A push-in axle for a children's building set; the robot needs one for its arms and one for its roller.

- Datum: one end, length along z, mm.
- Keyed holes in gears, arms and pulleys: cross-shaped, slots 1.9 wide, 4.76 across at their narrowest (4.78 in the arms), opened to 3.7 round in the middle. They should grip, yet slide on by hand.
- Plain bearing holes: 5.1 round.
- An end pulley fills each end, from z 0 to 15.8 and from 112.2 to 128. The axle may not stick out beyond them.
- The arms stand with 64 clear between them.
- Load: 5.2 N at the middle of that span, when a child lifts the robot by its roller.
- Dry, indoors, assembled and pulled out many times.
- 40,000 a year.

An axle that is pushed through tight holes for years wants a slippery, tough plastic, so acetal; it also runs dry in the plain bearings. A steel rod would be stiffer than needed: 5.2 x 64 / 4 = 83 N mm on a section modulus of about 7.6 mm³ is only 11 MPa.

The section is a cross, 4.8 mm over the tips, with ribs of 1.8 mm and a 3.6 mm round core that fills the corners. The tips meet the 4.76 mm holes with 0.04 mm of squeeze, while the ribs' flanks stay free, so the grip is light and even. At 128 mm it ends flush with both pulleys.

It is injection moulded, lying on its side and parted through two ribs. The ends are bevelled to find the holes. Each end has a dimple, 1.8 mm wide and 3 mm deep. The gate sits in a pocket 0.5 mm deep near one end, because a mark left on a rib's tip would jam in the holes.

The part in FreeCAD (millimetres):

```python
"""Long axle."""

import FreeCAD as App
import Part
from FreeCAD import Vector

AXLE_D = 4.8
AXLE_RIB = 1.8
AXLE_CORE = 3.6
AXLE_DIMPLE = 1.8
DIMPLE_DEPTH = 3
LONG_AXLE = 128
GATE_Z, GATE_L, GATE_SUNK = 2.2, 2.6, 0.5  # a pocket in one rib keeps the gate's mark out of the fits


def slab(x, y, start, end, place=(0, 0)):
    """A box centred on the place, from one height to the other."""
    return Part.makeBox(x, y, end - start, Vector(place[0] - x / 2, place[1] - y / 2, start))


def cross(start, end):
    """The kit's axle section from one height to the other, with its ribs left long."""
    core = Part.makeCylinder(AXLE_CORE / 2, end - start, Vector(0, 0, start))
    ribs = [slab(AXLE_D + 1, AXLE_RIB, start, end), slab(AXLE_RIB, AXLE_D + 1, start, end)]
    return core.multiFuse(ribs).removeSplitter()


length = LONG_AXLE
r = AXLE_D / 2

# The round envelope with chamfered ends, its seam turned into the gap between two ribs
envelope = Part.makeCylinder(r, length)
envelope = envelope.makeChamfer(0.3, [e for e in envelope.Edges if isinstance(e.Curve, Part.Circle)])
envelope.rotate(Vector(0, 0, 0), Vector(0, 0, 1), 45)

part = cross(0, length).common(envelope)
for floor in (0, length - DIMPLE_DEPTH):
    part = part.cut(Part.makeCylinder(AXLE_DIMPLE / 2, DIMPLE_DEPTH, Vector(0, 0, floor)))
part = part.cut(slab(2 * GATE_SUNK, AXLE_D, GATE_Z - GATE_L / 2, GATE_Z + GATE_L / 2, (r, 0)))

result = part.removeSplitter()
Part.show(result)
```
